We need a reinforcement for the inside of a 3 mm steel hull wall, where a track sprocket's bearing housing is mounted. Take the sprocket axis as datum, x forward and z up.

- The housing's 128 mm boss passes through. Six M8 screws on a 156 mm circle, the first at x = 78, come from outside and must find their thread here.
- An O-ring lies round the boss in a 138.5 mm hole in the wall and seals against your outer face.
- Two 50 mm square cross tubes end on your inner face, centred at x = −130 and x = 195, both at z = −65.
- The track frame's M12 bolts pass at (149, −70), (241, −70) and (195, −19), and its 10 mm dowel at (229, −27).
- The hull floor is at z = −95.5. The reducer's face stands 11 mm inside the wall.

The track pulls with up to 7.5 kN, forward and down, 100 mm outside the wall. We build 60 a year.

A thin wall alone would flex under 7.5 kN × 100 mm = 750 N·m, so the pad has to carry that moment to stiffer neighbours. I make it one 8 mm S235 plate, laser-cut and welded in. It leaves 3 mm to the reducer.

The outline follows the load. It is deep round the housing, runs along the floor and reaches back and forward far enough to back both cross tubes and the frame's three bolts. The upper corners carry nothing and are cut away.

The six M8 threads go right through, 8 mm deep. The most loaded screw sees about 2 × 750 / (6 × 0.078) = 3.2 kN.

The bore is 128.4 mm. It clears the boss by 0.2 mm all round and leaves a flat land under the O-ring. The M12 holes are 13.5 mm and the dowel hole 10.5 mm, so bolts and dowel still enter if welding has drawn the hull a little. The threads are tapped after cutting, and the pad is powder-coated with the hull, with the six threads plugged to keep the powder out.

The model, in CadQuery:

```python
"""Drive pad. Doubler inside the side wall. It leads the sprocket's overhung pull into the floor, both rear cross tubes and the track frame's flange.
From the sprocket's axis, X runs forward and Y up (the brief's z); Z runs through the plate."""

import cadquery as cq

PAD_T = 8
DRIVE_PAD_OUTLINE = [(-165, -95), (260, -95), (260, 5), (50, 95), (-55, 95), (-165, -30)]  # about the sprocket's axis
CARCASS_T = 20
LUG_H = 22.5
WHEEL_D = 125
WHEEL_Z = LUG_H + CARCASS_T + WHEEL_D / 2
HANGER_H = 65
BEAM = 50
LOWER_Z = WHEEL_Z + HANGER_H + BEAM / 2
UPPER_Z = LOWER_Z + BEAM
ROLLER_Z = UPPER_Z + BEAM / 2 + HANGER_H
OUTRIGGER_X = 275
FLANGE_BOLTS, FLANGE_DOWEL = [(-46, -5), (46, -5), (0, 46)], (34, 38)
END_WHEEL_D = 175
AXLE_Z = ROLLER_Z + WHEEL_D / 2 - END_WHEEL_D / 2
SPROCKET_X = -470
HOUSING_PCD = 156
BOSS_D = 128
BOSS_PLAY = 0.4
CLEAR = {3: 3.4, 4: 4.5, 5: 5.5, 6: 6.6, 8: 9, 10: 11, 12: 13.5}  # ISO 273 clearance holes

flange = (-OUTRIGGER_X - SPROCKET_X, UPPER_Z - AXLE_Z)
pad = (
    cq.Workplane("XY")
    .polyline(DRIVE_PAD_OUTLINE)
    .close()
    .extrude(PAD_T)
    .edges("|Z")
    .fillet(8)
)
pad = pad.faces(">Z").workplane(origin=(0, 0, 0)).hole(BOSS_D + BOSS_PLAY)
pad = (
    pad.faces(">Z")
    .workplane(origin=(0, 0, 0))
    .polarArray(HOUSING_PCD / 2, 0, 360, 6)
    .hole(8)  # M8
)
pad = pad.faces(">Z").workplane(origin=(*flange, 0)).pushPoints(FLANGE_BOLTS).hole(CLEAR[12])
pad = pad.faces(">Z").workplane(origin=(*flange, 0)).pushPoints([FLANGE_DOWEL]).hole(10.5)

result = pad
```
